The robot's distance sensor needs a neck and a head, carried by the front servo. 3,000 a year, indoor use, and no money for a mould.

Datum: the servo's shaft axis, at the back of its ears; up and aft are positive.
- The servo stands on end. Its top face is at 6.1 mm, 12.2 mm wide, and runs 15.9 mm aft. Its upper ear rises to 10.8 mm, in front of the datum plane.
- A band round the servo, with its lock, starts 9.7 mm aft, and another crosses its sides from 9.7 mm below the shaft downwards. Keep clear of both.
- The sensor's flat back lies on the datum plane, centred 45.5 mm up. Its ears span 44.5 mm, with 3.2 mm holes 37 mm apart.

The sensor weighs about 4 g. The robot may push it against an obstacle with its own weight, 0.56 N.

With no mould to pay for, the holder is one 1 mm ABS sheet, laser-cut and folded warm. The neck stands behind the servo's ear, which backs it from the front. At its foot the sheet folds aft into a saddle on the servo's top face, ending 9.5 mm aft, short of the first band. Two flaps fold down the sides to 3.5 mm below the shaft and stop the head turning. They are 12.8 mm apart inside, 0.6 mm over the servo, to allow for scatter in the folds.

Two cable ties, 1.8 mm wide, hold the sheet on the servo. The saddle tie, 2.9 mm aft, goes round the saddle, its flaps and the servo, and draws the flaps in. The other binds the tongue to the ear, 8.9 mm up. Both are needed: an obstacle pushes the head aft, away from the ear, and would tip a loose holder off.

The head is 52 x 21 mm, wider than the sensor's ears and with matching holes. The neck is 21 mm wide. It narrows to a 10.8 mm tongue at the fold, where round reliefs of 1 mm radius take the notch out of the corners. The push gives 0.56 x 36 = 20 N mm there, or 11 MPa on a section of 1.8 mm³. ABS bears several times that.

The part in FreeCAD (millimetres):

```python
"""Head holder. One sheet: the head and neck stand behind the servo's ear; the saddle is folded back on the servo, and its flaps down."""

import FreeCAD as App
import Part
from FreeCAD import Vector

SERVO_W = 12.2
SERVO_NEAR = 6.1  # output to the nearer end
SHEET_T, SHEET_R = 1, 1
HEAD_W, HEAD_H, HEAD_Z, NECK_W, NECK_Z = 52, 21, 45.5, 21, 9.6
SADDLE_END, FLAP_Z = 9.5, -3.5
SADDLE_W = SERVO_W + 0.6  # between the flaps, with room for the folds' scatter; the saddle tie draws them in
TONGUE_W, RELIEF_R = SADDLE_W - 2 * SHEET_R, 1  # as wide as the saddle is flat; round reliefs take the notch out of its corners
SENSOR_PITCH = 37
SENSOR_HOLE = 3.2

bend = SHEET_R + SHEET_T
seat = SERVO_NEAR + bend  # where the neck starts to bend


def rounded_block(width, top, radius):
    """A block from the flaps' ends up to top, with its two upper long edges rounded."""
    block = Part.makeBox(width, SADDLE_END - bend, top - FLAP_Z, Vector(-width / 2, bend, FLAP_Z))
    edges = [
        e for e in block.Edges
        if abs(e.CenterOfMass.z - top) < 0.01 and abs(abs(e.CenterOfMass.x) - width / 2) < 0.01
    ]
    return block.makeFillet(radius, edges)


head = Part.makeBox(HEAD_W, SHEET_T, HEAD_H, Vector(-HEAD_W / 2, 0, HEAD_Z - HEAD_H / 2))
neck = Part.makeBox(NECK_W, SHEET_T, HEAD_Z - NECK_Z, Vector(-NECK_W / 2, 0, NECK_Z))
tongue = Part.makeBox(TONGUE_W, SHEET_T, NECK_Z - seat, Vector(-TONGUE_W / 2, 0, seat))

holes = []
for side in (-1, 1):
    relief = Vector(side * (TONGUE_W / 2 + RELIEF_R), 0, NECK_Z)
    holes.append(Part.makeCylinder(RELIEF_R, SHEET_T, relief, Vector(0, 1, 0)))
    sensor = Vector(side * SENSOR_PITCH / 2, 0, HEAD_Z)
    holes.append(Part.makeCylinder(SENSOR_HOLE / 2, SHEET_T, sensor, Vector(0, 1, 0)))
sheet = head.fuse(neck).cut(holes)

tongue_end = Part.makePlane(TONGUE_W, SHEET_T, Vector(-TONGUE_W / 2, 0, seat))
fold = tongue_end.revolve(Vector(0, bend, seat), Vector(1, 0, 0), 90)

saddle = rounded_block(SADDLE_W + 2 * SHEET_T, SERVO_NEAR + SHEET_T, bend).cut(
    rounded_block(SADDLE_W, SERVO_NEAR, SHEET_R)
)

result = sheet.multiFuse([tongue, fold, saddle]).removeSplitter()
Part.show(result)
```
